This is the top of a small indoor tracked robot: it ties the two sides together, carries 40 N of customer equipment and shields the drive motors at one end. Take the seat plane as z = 0 and the middle of the screw pattern as x = y = 0. Six brackets meet it from below, each with two M4 screws, at x = -46, 0 and 46, y = ±45 and ±63. The side plates stand at y = ±80 to ±82, reach z = -0.5, and slope down from x = 110 to x = 133, z = -24. The motors are 37 mm round on an axis at x = 110, z = -44. Tracks run beyond y = ±92. Equipment needs a level area of 200 x 150 mm, M2.5 fixings, among them a computer's 58 x 49 mm pattern, and ways through for leads. 2,000 are needed a year.

The load is light and the area large, so this is one piece of 2 mm 5052-H32, laser cut and bent once. Between the inner screw rows it spans 90 mm. If just 60 mm of its length carried the 40 N, the stress would be 23 MPa and the sag about 0.2 mm.

The level part is 227 x 175 mm, which leaves about 5 mm to each track. At the drive end a 35 mm skirt drops at 45°, nearly parallel to the side plates' sloping edges and about 3.5 mm clear of them, and covers the motors from above. Two 14 mm slots interrupt the bend, and six slanted slots pierce the skirt.

Three oblong openings, 15 mm wide, pass plugs and leads. The small holes are 3 mm for M2.5 screws. The computer takes two round holes on one side and two short slots on the other, whose ends stop 0.05 mm short of its screws, so these need the play in its own holes. The bracket holes are 4.5 mm, so that twelve screws find their places.

CAD program (CadQuery, mm):

```python
"""Deck. Top face at z = 0, so the brief's seat plane, the underside, lies at z = -2."""

from math import radians, tan
import cadquery as cq

SHEET = 2
M4_CLEAR = 4.5
STATION = 46  # pitch of the brackets
DECK_W = 175
DECK_TAIL = -113.5
DECK_CORNER = 10
BEND_X, BEND_R, SKIRT_ANGLE, SKIRT_L = 115, 2, 45, 35
SKIRT_CUT, SKIRT_CORNER = (12, 9), 8
BEND_SETBACK = (BEND_R + SHEET) * tan(radians(SKIRT_ANGLE / 2))
BEND_START = BEND_X - BEND_SETBACK
BEND_SLOT_Y, BEND_SLOT_L, BEND_SLOT_REACH = 62.5, 14, 0.5  # the slots reach just past the bend on both sides
NOTCH_W, NOTCH_DEPTH, NOTCH_CORNER = 35, 9.5, 1
LOUVRE_AT, LOUVRE, LOUVRE_PITCH, LOUVRE_SLANT = (15.5, 49), (22.5, 3.4), 6.2, 23
SKIRT_HOLES = [(18.5, -15), (21, 0), (18.5, 15)]
DECK_HOLE = 3
OPENING_W, OPENINGS = 15, [(-52.5, 25), (0.5, 35), (54.5, 25)]  # x, length
CROSS_AT, CROSS_R, CROSS_SLOT = (-77, 33.5), 16.5, (13.5, 3)
PAIRED_HOLES = [(-89, 71.5), (-23.5, 71.5), (28, 71.5), (95, 71.5), (-34, 46.5), (34.5, 49), (29, 38.5), (58, 38.5),
                (21, 24), (26.5, 22), (31.5, 24), (72, 22), (98.5, 23.5), (109, 23.5), (100.5, 8)]
MIDDLE_HOLES = [-16, 85.5, 92, 109]
BOARD_Y, BOARD_HOLES, BOARD_SLOT = 44, [-109.5, -56.5, 22, 76], 5.4  # round holes at y = +44, short slots at y = -44
BOARD_SLOTS = [-108.5, -57, 23, 75]
COMPUTER_X, COMPUTER = 24.5, (49, 58)  # single-board computer, 58 x 49; its screws at y = -44 use the short slots
BRACKET_X = [-STATION, 0, STATION]
SCREW_PITCH = 18
DECK_SCREW_Y = [63, 63 - SCREW_PITCH]


def both_sides(points):
    return [(x, side * y) for x, y in points for side in (-1, 1)]


def rounded_cutter(points, length, width, corner):
    """Rounded rectangles at the points, as deep as the sheet."""
    return (
        cq.Workplane("XY")
        .pushPoints(points)
        .rect(length, width)
        .extrude(-SHEET)
        .edges("|Z")
        .fillet(corner)
    )


def deck_level(end):
    """The level part of the deck, from its tail to x = end."""
    level = (
        cq.Workplane("XY")
        .moveTo((DECK_TAIL + end) / 2, 0)
        .rect(end - DECK_TAIL, DECK_W)
        .extrude(-SHEET)
        .edges("|Z and <X")
        .fillet(DECK_CORNER)
        .cut(rounded_cutter(both_sides([(end, BEND_SLOT_Y)]), 2 * BEND_SLOT_REACH, BEND_SLOT_L, 0.45))
    )
    for x, length in OPENINGS:
        level = level.pushPoints([(x, 0)]).slot2D(length, OPENING_W, 90).cutBlind(-SHEET)

    x, y = CROSS_AT
    holes = (
        both_sides(PAIRED_HOLES)
        + [(x, 0) for x in MIDDLE_HOLES]
        + [(x, BOARD_Y) for x in BOARD_HOLES]
        + [(COMPUTER_X + dx, COMPUTER[1] - BOARD_Y) for dx in (0, COMPUTER[0])]
    )
    return (
        level
        .pushPoints(both_sides([(x - CROSS_R, y), (x + CROSS_R, y)]))
        .slot2D(*CROSS_SLOT)
        .cutBlind(-SHEET)
        .pushPoints(both_sides([(x, y - CROSS_R), (x, y + CROSS_R)]))
        .slot2D(*CROSS_SLOT, 90)
        .cutBlind(-SHEET)
        .pushPoints([(x, -BOARD_Y) for x in BOARD_SLOTS])
        .slot2D(BOARD_SLOT, DECK_HOLE)
        .cutBlind(-SHEET)
        .pushPoints(holes)
        .circle(DECK_HOLE / 2)
        .cutBlind(-SHEET)
        .pushPoints(both_sides([(x, y) for x in BRACKET_X for y in DECK_SCREW_Y]))
        .circle(M4_CLEAR / 2)
        .cutBlind(-SHEET)
    )


def flat_skirt(start):
    """The skirt laid flat, from x = start down to its lower edge."""
    edge = [(start, DECK_W / 2), (SKIRT_L - SKIRT_CUT[0], DECK_W / 2), (SKIRT_L, DECK_W / 2 - SKIRT_CUT[1])]
    skirt = (
        cq.Workplane("XY")
        .polyline([(x, -y) for x, y in edge] + edge[::-1])
        .close()
        .extrude(-SHEET)
        .edges("|Z")
        .edges("not <X")
        .fillet(SKIRT_CORNER)
        .cut(rounded_cutter(both_sides([(start, BEND_SLOT_Y)]), 2 * BEND_SLOT_REACH, BEND_SLOT_L, 0.45))
        .cut(rounded_cutter([(SKIRT_L, 0)], 2 * NOTCH_DEPTH, NOTCH_W, NOTCH_CORNER))
    )
    for side in (-1, 1):
        skirt = (
            skirt
            .pushPoints([(LOUVRE_AT[0] + k * LOUVRE_PITCH, side * LOUVRE_AT[1]) for k in range(3)])
            .slot2D(*LOUVRE, 90 + side * LOUVRE_SLANT)
            .cutBlind(-SHEET)
        )
    return skirt.pushPoints(SKIRT_HOLES).circle(DECK_HOLE / 2).cutBlind(-SHEET)


level = deck_level(BEND_START)
skirt = (
    flat_skirt(BEND_SETBACK)
    .rotate((0, 0, 0), (0, 1, 0), SKIRT_ANGLE)
    .translate((BEND_X, 0, 0))
)

# the bend is three strips, with the slots between them
slot_inner, slot_outer = BEND_SLOT_Y - BEND_SLOT_L / 2, BEND_SLOT_Y + BEND_SLOT_L / 2
strip_y = (slot_outer + DECK_W / 2) / 2
bend = (
    cq.Workplane("YZ", origin=(BEND_START, 0, 0))
    .pushPoints([(0, -SHEET / 2)])
    .rect(2 * slot_inner, SHEET)
    .pushPoints([(-strip_y, -SHEET / 2), (strip_y, -SHEET / 2)])
    .rect(DECK_W / 2 - slot_outer, SHEET)
    .revolve(SKIRT_ANGLE, (0, -SHEET - BEND_R, 0), (1, -SHEET - BEND_R, 0))
)

result = level.union(bend).union(skirt)
```
